Where a thick bundle of cables comes up through a robot's turning column, this bracket holds the clamp that fixes its upper end while the bundle below twists by up to 185° each way. It stands on a level pad with two M8 threads 48 mm apart; from the line through them and the pad's face, the bundle's upright centre is 110 mm out and the clamp's middle 48 mm up. The clamp is 86 × 30 mm at its base, has its bore 33 mm above that base and takes two M6 screws 66 mm apart; allow 200 N of weight and pull, and 200 brackets a year.

A simple angle does this: a foot on the pad and an upright leg for the clamp. The clamp's bore is 33 mm above its base, so the leg's outer face must stand 110 − 33 = 77 mm from the screws.

I use 6 mm S235, cut by laser, bent once and then drilled and tapped. The thickness gives the M6 screws one diameter of thread in the leg, so no nuts are needed behind it. A pull of 200 N at 110 mm bends the foot with 22 N·m, or 51 N/mm² over the 72 mm that its two holes leave.

The 90 mm width backs the whole 86 mm clamp. The leg is 66 mm high and the clamp covers it from 33 to 63, well above the bend, whose inside radius is 8 mm. Two 9 mm holes take the M8 screws, and the foot runs 18 mm past them.

CAD program (CadQuery, mm):

```python
"""Trunk bracket."""

import cadquery as cq

CLEAR = {3: 3.4, 4: 4.5, 5: 5.5, 6: 6.6, 8: 9, 10: 11, 12: 13.5, 16: 17.5, 20: 22, 24: 26}

CLAMP_SPAN = 66

SIDE = "XZ"  # sketches seen from the bracket's -Y side: x from the screws toward the clamp, y up
T, RADIUS, WIDTH, START, REACH, HEIGHT = 6, 8, 90, -18, 77, 66
MAST_CLAMP_PAD = cq.Workplane("YZ", origin=(REACH, 0, 48))
MAST_FOOT = [(0, -24), (0, 24)]

ANGLE_SECTION = [(START, 0), (REACH, 0), (REACH, HEIGHT), (REACH - T, HEIGHT), (REACH - T, T), (START, T)]

bracket = (
    cq.Workplane(SIDE)
    .polyline(ANGLE_SECTION)
    .close()
    .extrude(WIDTH / 2, both=True)
    .edges(cq.selectors.NearestToPointSelector((REACH, 0, 0)))
    .fillet(RADIUS + T)
    .edges(cq.selectors.NearestToPointSelector((REACH - T, 0, T)))
    .fillet(RADIUS)
)

# M8 clearance holes in the foot
bracket = (
    bracket.copyWorkplane(cq.Workplane("XY", origin=(0, 0, T)))
    .pushPoints(MAST_FOOT)
    .hole(CLEAR[8], T + 1)
)

# M6 threads for the clamp, right through the upright
bracket = (
    bracket.copyWorkplane(MAST_CLAMP_PAD)
    .pushPoints([(CLAMP_SPAN / 2, 0), (-CLAMP_SPAN / 2, 0)])
    .hole(6, 12)
)

result = bracket
```
